- Upright web inside an aircraft's wing, just ahead of the elevon. It ties the upper and lower skins together and holds the elevon's hinge eyes.
- Datum: the hinge axis, from the elevon's inner end, positive outboard.
- Three hinge eyes of 2 mm laminate sit at 28, 253 and 478 mm. Each has a tenon 3 mm high on the axis, reaching from 7 to 10 mm ahead of it.
- The ribs at the wing's ends stand at −743 and +509 mm.
- Between the skins, 7 mm ahead of the axis, there is 12.5 mm at the inner end and 8.3 mm at the outer end.
- Load: a stalled servo puts 59 N fore or aft on the inner eye.
- It shows from behind through the elevon's gap.
- Needed: 600 a year, one pattern for both wings.

Everything here lies along one straight axis, so the part can be a flat strip. I laser-cut it from 3 mm plywood, as thick as the tenons are long, and set its middle 8.5 mm ahead of the hinge.

It is 1,249 mm long, just short of both end ribs. It runs far inboard of the elevon, because the skins need tying there too. Its height tapers from about 12 to 8 mm, taken at whichever face has less room, so the edges stay square.

Three slots of 2.3 × 3.3 mm take the eyes' tenons, with 0.3 mm for adhesive. With 59 N on the inner eye, the bond round its tenon, about 30 mm², carries 2 MPa. A flat strip turns over for the other wing.

CAD program (OpenSCAD, mm):

```openscad
// Rear spar, drawn flat: x runs outboard from the elevon's inner end, y is up in the wing, and z = 0 lies 8.5 mm ahead of the hinge axis.

$fn = 96;

GLUE = 0.1;  // bond line under a skin
PLY = 3;
THICK_PLY = 6;
SLOT_PLAY = 0.3;  // across a laser-cut hole or slot for what is bonded into it
SWEEP = 27.5;
ROOT_CHORD = 405;
TIP_CHORD = 240;
SEAM = 180;
TIP = 1345;
SKIN = 0.8;  // walls of the outer panels and of the fuselage
SHELL = 1.0;
FOIL_X = [0, 0, 0.10, 0.36, 0.62, 0.82, 1];  // Bezier poles of the reflexed section, in chords
FOIL_TOP = [0, 0.036, 0.084, 0.094, 0.038, 0.003, 0];
FOIL_BOTTOM = [0, 0.036, 0.028, 0.040, 0.039, 0.010, 0];
POLE_AFT = [1.1, 1.1, 0.5, 0, 0, 0, 0];  // how far each pole moves aft for 1 mm of wall
STUB_START = 34;  // the fillet between wing and fuselage
ROOT_SWELL = 4.5;
ROOT_BLEND = 12;
SWELL_UP = [0, 1, 1, 1, 1, 0.7, 0];
SWELL_AFT = [-1, -1, 0, 0, 1, 3, 5];
PANEL_RIB = SEAM + 3.1;
TIP_RIB = TIP - THICK_PLY / 2;
HINGE = 0.805;
ELEVON_START = 867;
REAR_SPAR = 8.5;
HINGES = [28, 253, 478];
EYE_THICK = 2;
BINOMIAL = [1, 6, 15, 20, 15, 6, 1];

function nose_x(s) = -s * tan(SWEEP);

function chord(s) = ROOT_CHORD + (TIP_CHORD - ROOT_CHORD) * s / TIP;

function line_x(part, s) = nose_x(s) - part * chord(s);

function line_sweep(part) = atan((line_x(part, 0) - line_x(part, TIP)) / TIP);

// One side of a section as [x, z], inset from the outside; edge is half the trailing edge.
function poles(nose, length, heights, edge, inset, swell = 0) = [
    for (k = [0:6]) [
        nose - length * FOIL_X[k] - inset * POLE_AFT[k] - swell * SWELL_AFT[k],
        length * heights[k] + edge * FOIL_X[k] - (k > 0 ? inset : 0) + swell * SWELL_UP[k]
    ]
];

function wing_poles(s, side, inset, wall) =
    let (swell = ROOT_SWELL * exp((STUB_START - s) / ROOT_BLEND))
    [for (p = poles(nose_x(s), chord(s), side > 0 ? FOIL_TOP : FOIL_BOTTOM, wall, inset, swell))
        [p[0], side * p[1]]];

function bezier(points, u) =
    [for (k = [0:6]) BINOMIAL[k] * pow(u, k) * pow(1 - u, 6 - k)] * points;

// Where the curve passes x, by halving.
function solve(points, x, low = 0, high = 1, steps = 40) =
    let (middle = (low + high) / 2)
    steps == 0 ? middle
    : x < bezier(points, middle)[0] ? solve(points, x, middle, high, steps - 1)
    : solve(points, x, low, middle, steps - 1);

function height_on(points, x) = bezier(points, solve(points, x))[1];

function wall_at(s) = s < SEAM ? SHELL : SKIN;

// The face of what is bonded under the skin.
function inside_z(x, s, side) =
    height_on(wing_poles(s, side, wall_at(s) + GLUE, wall_at(s)), x);

HINGE_SWEEP = line_sweep(HINGE);
RIB_FACE = PANEL_RIB + THICK_PLY / 2;
SPAR_START = RIB_FACE + 2;
SPAR_END = TIP_RIB - THICK_PLY / 2 - 2;
EYE_TENON = 3;

// A point ahead of the hinge axis and along it, in the wing's plan.
function hinge_line(ahead, along) = [
    line_x(HINGE, ELEVON_START) + ahead * cos(HINGE_SWEEP) - along * sin(HINGE_SWEEP),
    ELEVON_START + ahead * sin(HINGE_SWEEP) + along * cos(HINGE_SWEEP)
];

function room(along, side) =
    let (corners = [for (way = [-1, 1]) hinge_line(REAR_SPAR + way * PLY / 2, along)])
    [along, side * min([for (p = corners) side * inside_z(p[0], p[1], side)])];

function along_at(s) = (s - ELEVON_START - REAR_SPAR * sin(HINGE_SWEEP)) / cos(HINGE_SWEEP);

first = along_at(SPAR_START - 1);
last = along_at(SPAR_END + 1);

// A flat piece, even about z = 0.
module plate(thickness) {
    linear_extrude(height = thickness, center = true)
        children();
}

plate(PLY)
    difference() {
        polygon([room(first, -1), room(last, -1), room(last, 1), room(first, 1)]);
        for (y = HINGES)
            translate([y, 0])
                square([EYE_THICK + SLOT_PLAY, EYE_TENON + SLOT_PLAY], center = true);
    }
```
